Job: carry a slip ring's three standoffs above a bearing column, keep the bearing in, and anchor the sensor lead.

Datum: the arm's axis, on the column's top face. The 37 mm column's middle is 7 mm away at 30 degrees. On a 31 mm circle about that middle stand three fixed screw heads, the motor's, 5.5 mm across and 3 mm high, at 0, 120 and 240 degrees, and three M3 threads at 40, 160 and 320. The bearing is flush with the column. Its outer ring measures 14 mm outside and 12.5 mm inside, and an 8 mm shaft turns through it.

The standoffs take M4 screws from below, on a 35 mm circle about the axis at 60, 180 and 300 degrees. Their heads are 7 mm across and 4 mm high. Those at 60 and 300 degrees sink into 9 mm pockets, 5 mm deep, in the column's top; the third stands clear of the column. The slip ring tolerates 0.5 mm of error. Three 1.5 mm leads leave at 130 degrees and get tugged; a 2.5 mm cable tie must reach round them outside the column. Quantity: 1,000 a year, indoors.

All the interfaces lie in one plane, so a flat laser-cut disc does the whole job. It is 5052 aluminium, 3 mm thick, which brings its top level with the fixed screw heads, and it is anodised black.

Those heads also locate it. Their holes are 5.8 mm, which leaves 0.15 mm each way, or about 0.26 mm at the farthest standoff if the disc also turns. The standoffs' screws can shift another 0.15 mm in their 4.3 mm holes. Together that is 0.41 mm, inside the 0.5 mm that the slip ring tolerates. The head at 240 degrees lies so near the middle that only about 1 mm of metal would remain beside the centre hole, so that hole is opened into a notch.

The centre hole is 12.4 mm. Except at the notch it covers the bearing's outer ring, and it leaves the inner ring free.

The outside is 54 mm, which keeps a rim of 2 mm or more beyond the outermost hole. Two 3.2 mm holes, 7 mm apart and 22 mm out at 130 degrees, take the cable tie clear of the column.

CAD program (build123d, mm):

```python
"""Carrier disc. Lies on the column and carries the slip ring's standoffs."""

from math import cos, radians, sin
from build123d import *

M3_CLEAR = 3.4


def polar(radius, angle, centre=(0, 0)):
    return centre[0] + radius * cos(radians(angle)), centre[1] + radius * sin(radians(angle))


BOLT_CIRCLE = 31
OUTPUT_OFFSET, OUTPUT_ANGLE = 7, 210
OUTPUT = polar(OUTPUT_OFFSET, OUTPUT_ANGLE)
COLUMN_ANGLES = (0, 120, 240)
DISC_SCREW_ANGLES = (40, 160, 320)
DISC_D, DISC_T = 54, 3
DISC_HOLE_D, DISC_HEAD_D, DISC_CLEAR = 12.4, 5.8, 4.3  # it keeps the bearing's outer ring in, and is located on the heads of the motor's screws
STANDOFF_CIRCLE = 35
STANDOFF_ANGLES = (60, 180, 300)
LEAD_ANGLE = 130
ANCHOR_R, ANCHOR_PITCH, ANCHOR_HOLE_D = 22, 7, 3.2  # two holes in the carrier disc, by which the fixed leads are tied under it


def carrier_outline():
    """The disc about the arm's axis. The nearest of the motor's screws stands in a notch of its middle hole."""
    with BuildSketch() as outline:
        Circle(DISC_D / 2)
        Circle(DISC_HOLE_D / 2, mode=Mode.SUBTRACT)
        near = HEAD_PLACES[-1]
        SlotCenterPoint((near[0] / 2, near[1] / 2), near, DISC_HEAD_D, mode=Mode.SUBTRACT)
        for _, d, places in DISC_HOLES:
            with Locations(*places):
                Circle(d / 2, mode=Mode.SUBTRACT)
    return outline.sketch


STANDOFF_PLACES = [polar(STANDOFF_CIRCLE / 2, a) for a in STANDOFF_ANGLES]
COLUMN_MIDDLE = (-OUTPUT[0], -OUTPUT[1])  # from the arm's axis
HEAD_PLACES = [polar(BOLT_CIRCLE / 2, a, COLUMN_MIDDLE) for a in COLUMN_ANGLES]
DISC_HOLES = [("standoff screw", DISC_CLEAR, STANDOFF_PLACES),
              ("motor screw's head", DISC_HEAD_D, HEAD_PLACES[:-1]),
              ("disc screw", M3_CLEAR, [polar(BOLT_CIRCLE / 2, a, COLUMN_MIDDLE) for a in DISC_SCREW_ANGLES]),
              ("cable tie", ANCHOR_HOLE_D, [polar(ANCHOR_PITCH / 2, LEAD_ANGLE + a, polar(ANCHOR_R, LEAD_ANGLE)) for a in (-90, 90)])]

with BuildPart() as disc:
    extrude(carrier_outline(), amount=DISC_T)

result = disc.part
```
